The powered torch carriage of a cutting machine needs a deck on its ball block, to carry the motor drive and the front plate.

- Datum: centre of the block's top; x to the rear, y along the travel.
- Block: four M5 threads, 6 deep, at x = ±16, y = ±25.
- Front plate: rear face at x = −53.3, 150 mm wide, M6 screws at y = ±60.
- Pinion: axis at x = 46, y = 0, 39 mm over its teeth. It is lowered through this part with the drive, whose reducer has a 40 mm nose that stays 9 mm deep in this part.
- The drive swings on the deck, by up to 4.4° toward the front, about an M8 shoulder screw at (64, 52). A second one at (64, −55) holds it down.
- Spring block: M5 screws at (−1.9, −43.5) and (−1.9, −66.5).
- Sheet hood: M4 screws into both ends, at x = −27 and 70.
- Loads: 550 N along y from the rack, 155 N from the spring, 30 N m from the carriage's weight.
- 40 a year.

Everything on this deck must keep its place relative to the rack, so I mill one plate of 6061-T6, 178.3 × 150 × 12.7 mm, and put all holes for block and drive into it.

A 50 mm opening lets the pinion through with 5.5 mm to spare all round. The reducer's nose, which stays in it, has 5 mm, of which the full swing takes 4.2 mm. The drive can then be built on the bench and lowered in complete. At least 9 mm of metal remains between the opening and the block's counterbores.

The thickness suits the threads. The M8 shoulder screw on which the drive swings carries the 550 N, and gets 12.7 mm of aluminium, 1.6 diameters. The M6 holes in the front edge keep 3.3 mm on either side. The carriage's weight causes only 30,000 / 3,520 = 9 MPa, with two counterbores taken off the section.

The block's screws are sunk 5.5 mm, which also keeps their heads below the swinging drive. Front and end holes are drilled and tapped in a jig.

The model, in FreeCAD:

```python
"""Master plate. z = 0 is its underside, on the block; x = 0 lies 35 behind the block's centre, which is at x = GUIDE_X."""

import math
import FreeCAD as App
import Part
from FreeCAD import Vector

PLATE = 12.7
CLEAR = {3: 3.4, 4: 4.5, 5: 5.5, 6: 6.6, 8: 9, 10: 11, 12: 13.5}
GUIDE_X = -35
BLOCK_HOLES = [(x, y) for x in (-16, 16) for y in (-25, 25)]
MODULE = 1.5
TEETH = 24
PITCH_R = MODULE * TEETH / 2
PINION_X = 11
PIVOT_X, PIVOT_Y = PITCH_R, 52  # on the rack's pitch line, so that the driving force doesn't lift the pinion
SPRING_Y = -55
TAIL = -15
TAIL_HALF = 10
RELEASE = 4.4
SPRING_FACE = PIVOT_X + (TAIL - PIVOT_X) * math.cos(math.radians(RELEASE)) - (PIVOT_Y - SPRING_Y + TAIL_HALF) * math.sin(math.radians(RELEASE))
SPRING_BLOCK = (48, 34.925, 19.05)
SPRING_SCREWS = (-11.5, 11.5)
SPRING_SCREW_X = SPRING_FACE - SPRING_BLOCK[0] / 2
PINION_WAY = 50
STATION_HALF = 75
PLATE_FRONT = -101
PLATE_BACK = PLATE_FRONT + PLATE
MASTER_PLATE_TO = 90
EDGE_SCREWS = (-60, 60)
HOOD_SCREWS = (-62, 35)
UP = Vector(0, 0, 1)
XM = Vector(-1, 0, 0)
YP = Vector(0, 1, 0)
YM = Vector(0, -1, 0)


def holes(points, way, d, depth):
    """Holes sunk at the points of a face that looks along way."""
    return [Part.makeCylinder(d / 2, depth, Vector(*p), -way) for p in points]


def level(points, z, x=0, y=0):
    return [(x + a, y + b, z) for a, b in points]


def drive_holes(z):
    """In a plate under a rack drive, from the pinion's axis: its way through, the pivot, the hold-down, the spring block's screws."""
    return [((0, 0, z), PINION_WAY), ((PIVOT_X, PIVOT_Y, z), 8), ((PIVOT_X, SPRING_Y, z), 8), *[((SPRING_SCREW_X, SPRING_Y + y, z), 5) for y in SPRING_SCREWS]]


def top_plate():
    plate = Part.makeBox(MASTER_PLATE_TO - PLATE_BACK, 2 * STATION_HALF, PLATE, Vector(PLATE_BACK, -STATION_HALF, 0))
    corners = [e for e in plate.Edges if e.BoundBox.ZLength > PLATE / 2 and e.CenterOfMass.x > MASTER_PLATE_TO - 0.01]
    plate = plate.makeFillet(3, corners)
    tools = holes(level(BLOCK_HOLES, PLATE, GUIDE_X), UP, CLEAR[5], PLATE)
    tools += holes(level(BLOCK_HOLES, PLATE, GUIDE_X), UP, 9.5, 5.5)
    tools += holes([(PLATE_BACK, y, PLATE / 2) for y in EDGE_SCREWS], XM, 6, 16)
    for (u, v, z), d in drive_holes(PLATE):
        tools += holes([(PINION_X + u, v, z)], UP, d, PLATE)
    for way, y in ((YM, -STATION_HALF), (YP, STATION_HALF)):
        tools += holes([(x, y, PLATE / 2) for x in HOOD_SCREWS], way, 4, 12)
    for tool in tools:
        plate = plate.cut(tool)
    return plate.removeSplitter()


result = top_plate()
Part.show(result)
```
